In a rope-hung camera dolly, the ropes lift a central post. This part passes that lift to two aligned stub axles, about which the dolly tips. Datum: midpoint of the axle line.

- Post: Ø28, its foot 15 mm above the datum, with a Ø16 spigot 5 mm long. One M10 bolt on its axis draws the joint together from below. Two Ø3 pins on Ø22, in line with the axles, reach 8 mm down.
- Axles: flange faces 60 mm each side of the datum; pilots Ø16 × 3 mm; four M4 screws on Ø29, at 45° to the vertical.
- The axles' bearings are centred 84.5 mm from the datum.
- Lift: 550 N at worst.
- A beam 23 mm below the axle line turns ±40° about it. Under the bolt it has a Ø36 opening.
- Outdoors, in rain. Ten a year.

The beam turning underneath decides the section. A 30 mm square has its corners 21.2 mm from the axle line, so it clears the beam by 1.8 mm at every angle. The length is the 120 mm between the flanges.

Bending is greatest at the M10 hole: 275 N × 84.5 mm = 23 N m, or about 10 MPa in what is left of the section. I use 7075 for its threads, since the axles hang on M4 screws tapped 9 mm deep, with 2.75 mm of metal outside them.

It is milled from a block, with the end holes made in a jig. The Ø16 pilot bores are reamed and run 36 mm deep, which takes out about 40 g and still leaves solid metal round the post's pins. The post's seat is 6 mm deep for its 5 mm spigot, so the post lands on its shoulder.

CAD program (build123d, mm):

```python
"""Cardan block."""

from dataclasses import dataclass
from math import cos, radians, sin
from build123d import *

Y = Vector(0, 1, 0)
Z = Vector(0, 0, 1)
SIDES = (-1, 1)
PITCH = {3: 0.5, 4: 0.7, 5: 0.8, 6: 1, 10: 1.5, 6.35: 25.4 / 20, 9.525: 25.4 / 16}
CLEARANCE = {3: 3.4, 4: 4.5, 5: 5.5, 6: 6.6, 10: 11, 6.35: 6.8, 9.525: 10}
LEAD_IN = 0.5


@dataclass(frozen=True)
class Drilling:
    at: Vector
    along: Vector
    d: float
    depth: float
    blind: bool = False
    thread: float = 0
    thread_depth: float = 0
    seat: tuple = (0, 0)  # counterbore: diameter, depth
    reamed: bool = False


def plain(points, along, d, depth, **more):
    return [Drilling(Vector(p), along, d, depth, **more) for p in points]


def clear(points, along, m, depth, seat=(0, 0)):
    return plain(points, along, CLEARANCE[m], depth, seat=seat)


def tapped(points, along, m, depth, blind=False):
    return plain(points, along, round(m - PITCH[m], 1), depth + 3 * PITCH[m] * blind, blind=blind, thread=m, thread_depth=depth)


def polar(r, angle, z=0):
    return Vector(r * cos(radians(angle)), r * sin(radians(angle)), z)


def bolt_circle(d, count, z=0, start=45, centre=(0, 0)):
    return [Vector(centre) + polar(d / 2, start + 360 * k / count, z) for k in range(count)]


AXLE_PILOT = 16
AXLE_PCD = 29
CARDAN_L, CARDAN_W, POST_SPIGOT, POST_BOLT = 120, 30, 16, 10
SPIGOT_SEAT, POST_PIN, POST_PIN_SPAN = 6, (3, 16), 22  # two spring pins, half their length in the block's top face, keep the post from turning


def post_pins(z, along, start=90):
    return plain(bolt_circle(POST_PIN_SPAN, 2, z, start), along, POST_PIN[0], POST_PIN[1] / 2 + 0.5, blind=True)


CARDAN_PINS = post_pins(CARDAN_W / 2, -Z)
CARDAN_BOLT = clear([(0, 0, -CARDAN_W / 2)], Z, POST_BOLT, CARDAN_W)
CARDAN_ENDS = [h for s in SIDES for h in tapped([(p.X, s * CARDAN_L / 2, p.Y) for p in bolt_circle(AXLE_PCD, 4)], -s * Y, 4, 9, True)
               + plain([(0, s * CARDAN_L / 2, 0)], -s * Y, AXLE_PILOT, 36, blind=True, reamed=True)]


def cylinder(at, along, d, depth, before=0.0):
    return Solid.make_cylinder(d / 2, depth + before, Plane(Vector(at) - along * before, z_dir=along))


def drill(*lists):
    """Cuts holes into the part that is being built."""
    for h in (h for holes in lists for h in holes):
        past = 0 if h.blind else 0.6
        tool = cylinder(h.at, h.along, h.d, h.depth + past, 0.6)
        if h.thread:
            tool += cylinder(h.at, h.along, h.thread, h.thread_depth + past, 0.6)
        if h.seat[0]:
            tool += cylinder(h.at, h.along, *h.seat, 0.6)
        add(tool, mode=Mode.SUBTRACT)


def seat(at, along, d, depth):
    """Cuts a bore with its lead-in."""
    add(cylinder(at, along, d, depth) + Solid.make_cone(d / 2 + LEAD_IN, d / 2, LEAD_IN, Plane(at, z_dir=along)), mode=Mode.SUBTRACT)


with BuildPart() as piece:
    Box(CARDAN_W, CARDAN_L, CARDAN_W)
    seat((0, 0, CARDAN_W / 2), -Z, POST_SPIGOT, SPIGOT_SEAT)
    drill(CARDAN_BOLT, CARDAN_PINS, CARDAN_ENDS)

result = piece.part
```
